- Closes the tray side of a serving robot's front column and hides uprights, boards and cables.
- Datum: x forward from the robot's centre, z from the floor.
- Visible face at x = 206, up to z = 998. Tray ends come to x = 205.
- Uprights' faces at x = 216 have M4 threads at y = ±55, z = 354 and 982.
- Tray ledges, 132 x 4, pass through with their tops at z = 342, 538, 754 and 970. Two light leads pass 7 above each. Closed-cell foam, stuck to the liner round each ledge and its leads, is squeezed by the tray's end.
- Sensor windows with 9.9 mm stems at z = 408, 604 and 820, y = -30, 0 and 30.
- The outer shell, 265 inside radius, is screwed on from the tray side. Its six pairs of bosses, for 3.5 mm tapping screws, end at x = 226; they are at y = ±115, ±108, ±106, ±109, ±117 and ±124, z = 376, 440, 600, 705, 830 and 945. Its edge is about 123 from the middle at the waist and 146 at the top.
- A cover's foam seal presses on the foot at z = 303 to 308.
- Splashes, daily wiping. 5,000 a year.

It is one tall moulding in black ABS, 2.5 mm thick: a flat panel whose borders slope out to meet the shell. One piece means no joint for soup to find but the ledge slots and lead holes, and foam shuts those. The foot spreads to ±166 and stays flat, so the cover's seal has an even face to press on.

Screw heads mustn't stand out, because a tray ends 1 mm away. Each screw therefore sits in a sunk well, which also bridges the 10 mm back to the uprights and the 9 to 14 mm from the sloping borders to the shell's bosses.

Length is the risk. The upright screws are 628 mm apart, and a scatter of 0.2% in shrinkage moves them by 1.3 mm. Their holes are 5.5 mm for M4, which allows 0.75 mm at each end. The ledge slots have 1.4 mm of spare height for the same reason.

The shell's screws need such room too. Their outer pairs are 569 mm apart, so if liner and shell differ by 0.2%, they miss by 1.1 mm, and round 4 mm holes would allow a 3.5 mm screw only 0.25 mm at each end. These holes are therefore upright slots of 4 x 4.9 mm, which allow 0.7 mm at each end. In their 8 mm wells the 6.6 mm heads have the same room, and they still cover the slots.

All openings face the same way and come out of the mould without slides. The sprue stands where a tray's end hides its mark.

CAD program (CadQuery, mm):

```python
"""Front liner. Here x points backward, so the brief's x = 206 is x = -206."""

from math import radians, sqrt, tan
import cadquery as cq

SIDES = (-1, 1)  # left, right
LINER_WALL = 2.5
SHELL_WALL = 3.5  # of the columns, which fill from a gate in their edge
DRAFT = 1
BODY_R = 268.5
TUB_TOP = 310
HEAD_SEAM = 998
LINER_X, LINER_FOOT, LINER_BORDER = 206, 322, 27
SEAL_Z = 303
TUB_FLARE = [(276, TUB_TOP), (220, TUB_TOP), (170, 312), (141, 328)]
FRONT_EDGE = TUB_FLARE + [(130, 370), (122, 470), (122, 660), (134, 860), (147, 1010)]  # spline poles: half width, height
UPRIGHT_X, UPRIGHT_Y, UPRIGHT = 236, 55, (40, 20)
UPRIGHT_FACE = UPRIGHT_X - UPRIGHT[0] / 2
TRAY_T = 16
TRAY_Z = [342, 538, 754, 970]  # undersides: 180, 200, 200 and 230 clear above the trays
TRAY_WIRE_Z = 7
LEDGE_T = 4
LEDGE_W = 132
SENSOR_Z, SENSOR_Y = [z + TRAY_T + 50 for z in TRAY_Z], (-30, 0, 30)
SENSOR_HOLE = 10
LINER_MOUNT_Z = (TRAY_Z[0] + 12, TRAY_Z[-1] + 12)
LINER_MOUNT_HOLE = 5.5  # wide for its M4 screw, as the long moulding's shrinkage scatters
LINER_SCREWS = [(115, 376), (108, 440), (106, 600), (109, 705), (117, 830), (124, 945)]
LINER_SEAT = 226
LINER_SLOT = (4.9, 4)  # height and width, for the shell's 3.5 mm screws, as liner and shell may shrink differently


def spline(poles):
    """A smooth curve that starts and ends on its first and last pole and is drawn toward the others."""
    p = [cq.Vector(*pole) for pole in poles]
    points = [
        p[0],
        p[1] * (1 / 4) + p[2] * (7 / 12) + p[3] * (1 / 6),
        *((a + b * 4 + c) * (1 / 6) for a, b, c in zip(p[2:], p[3:], p[4:-2])),
        p[-4] * (1 / 6) + p[-3] * (7 / 12) + p[-2] * (1 / 4),
        p[-1],
    ]
    return cq.Edge.makeSpline(
        points,
        tangents=[(p[1] - p[0]) * 3, (p[-1] - p[-2]) * 3],
        parameters=[float(i) for i in range(len(points))],
        scale=False,
    )


def round_x(y, r=BODY_R):
    return sqrt(r * r - y * y)


def cone(d, length, draft=DRAFT):
    """A round boss or core pin that is d across at its start and widens by the draft."""
    return cq.Solid.makeCone(
        d / 2, d / 2 + length * tan(radians(draft)), length, cq.Vector(0, 0, 0), cq.Vector(1, 0, 0)
    )


def place(shape, x, points):
    """Copies of a shape at points (y, z)."""
    copies = [shape.moved(cq.Location(cq.Vector(x, y, z))) for y, z in points]
    return cq.Workplane(obj=cq.Compound.makeCompound(copies))


def wells(liner, x, seats, inside, head=8, hole=0):
    """Adds sunk seats for screw heads; their backs lie on the seats. Those for slots get no round hole."""
    liner = liner.union(place(cone(head + 4, 40, 2), x, seats).intersect(inside))
    liner = liner.cut(place(cone(head, 40, 1.5), x + LINER_WALL, seats))
    if hole:
        liner = liner.cut(place(cone(hole, LINER_WALL), x, seats))
    return liner


def liner_form(inset):
    """What lies behind a column liner: a flat panel whose border slopes out to the shell's edge."""
    edge = spline(FRONT_EDGE)
    panel, rim = [], []
    for k in range(41):
        y, z, _ = edge.positionAt(0.12 + 0.88 * k / 40).toTuple()
        if z < LINER_FOOT + 8:
            continue
        a = cq.Vector(-(LINER_X + inset), y - LINER_BORDER - inset / 2, z)
        b = cq.Vector(-(round_x(y, BODY_R - SHELL_WALL) + inset), y - 0.5 - inset / 2, z)
        panel.append(a)
        rim.append(b + (b - a) * 0.3)
    wires = []
    for rail in (panel, rim, [cq.Vector(-300, p.y, p.z) for p in rim]):
        rail = [rail[0] + cq.Vector(0, 14, LINER_FOOT - 5 - rail[0].z), *rail]
        right = cq.Edge.makeSpline(rail, parameters=[float(i) for i in range(len(rail))])
        left = right.mirror("XZ")
        wires.append(
            cq.Wire.assembleEdges(
                [
                    right,
                    cq.Edge.makeLine(right.endPoint(), left.endPoint()),
                    left,
                    cq.Edge.makeLine(left.startPoint(), right.startPoint()),
                ]
            )
        )
    return cq.Workplane(obj=cq.Solid.makeLoft(wires, True))


def liner_plinth(inset):
    """The liner's foot: it spreads out to the shell, and the tub cover's seal bears on it."""
    half = [(142, LINER_FOOT - inset), (172, TUB_TOP - 2 - inset), (172, SEAL_Z - 1 - inset)]
    corners = half + [(-y, z) for y, z in half[::-1]]
    face = cq.Sketch().polygon(corners + corners[:1]).vertices(">Y").fillet(20)
    return (
        cq.Workplane("YZ", origin=(-(LINER_X + inset), 0, 0))
        .placeSketch(face, face.moved(cq.Location(cq.Vector(0, 1, -64))))
        .loft(ruled=True)
    )


def make_front_liner():
    liner = (
        liner_form(0)
        .intersect(cq.Workplane("XY").box(580, 600, HEAD_SEAM, centered=(True, True, False)))
        .union(liner_plinth(0))
        .intersect(cq.Workplane("XY").circle(BODY_R - SHELL_WALL - 0.2).extrude(1200))
        .cut(liner_form(LINER_WALL))
        .cut(liner_plinth(LINER_WALL))
    )
    inside = liner_form(LINER_WALL / 2)

    screws = [(side * y, z) for y, z in LINER_SCREWS for side in SIDES]
    liner = wells(liner, -LINER_SEAT, screws, inside)

    # upright slots for the shell's screws
    widening = 2 * LINER_WALL * tan(radians(DRAFT))
    slot = (
        cq.Workplane("YZ")
        .slot2D(LINER_SLOT[0], LINER_SLOT[1], 90)
        .workplane(offset=LINER_WALL)
        .slot2D(LINER_SLOT[0] + widening, LINER_SLOT[1] + widening, 90)
        .loft(ruled=True)
    )
    liner = liner.cut(place(slot.val(), -LINER_SEAT, screws))

    mounts = [(side * UPRIGHT_Y, z) for z in LINER_MOUNT_Z for side in SIDES]
    liner = wells(liner, -UPRIGHT_FACE, mounts, inside, 9, LINER_MOUNT_HOLE)

    panel = cq.Workplane("YZ", origin=(-LINER_X - 4, 0, 0))
    ledges = (
        panel.pushPoints([(0, z - LEDGE_T / 2) for z in TRAY_Z])
        .rect(LEDGE_W + 3, LEDGE_T + 1.4)
        .extrude(8)
        .edges("|X")
        .fillet(1)
    )
    liner = liner.cut(ledges)
    wire_holes = panel.pushPoints([(0, z + TRAY_WIRE_Z) for z in TRAY_Z]).circle(3.5).extrude(8)
    liner = liner.cut(wire_holes)
    sensor_holes = (
        cq.Workplane("YZ", origin=(-LINER_X - 4, 0, 0))
        .pushPoints([(y, z) for z in SENSOR_Z[:-1] for y in SENSOR_Y])
        .circle(SENSOR_HOLE / 2)
        .extrude(8)
    )
    return liner.cut(sensor_holes)


result = make_front_liner()
```
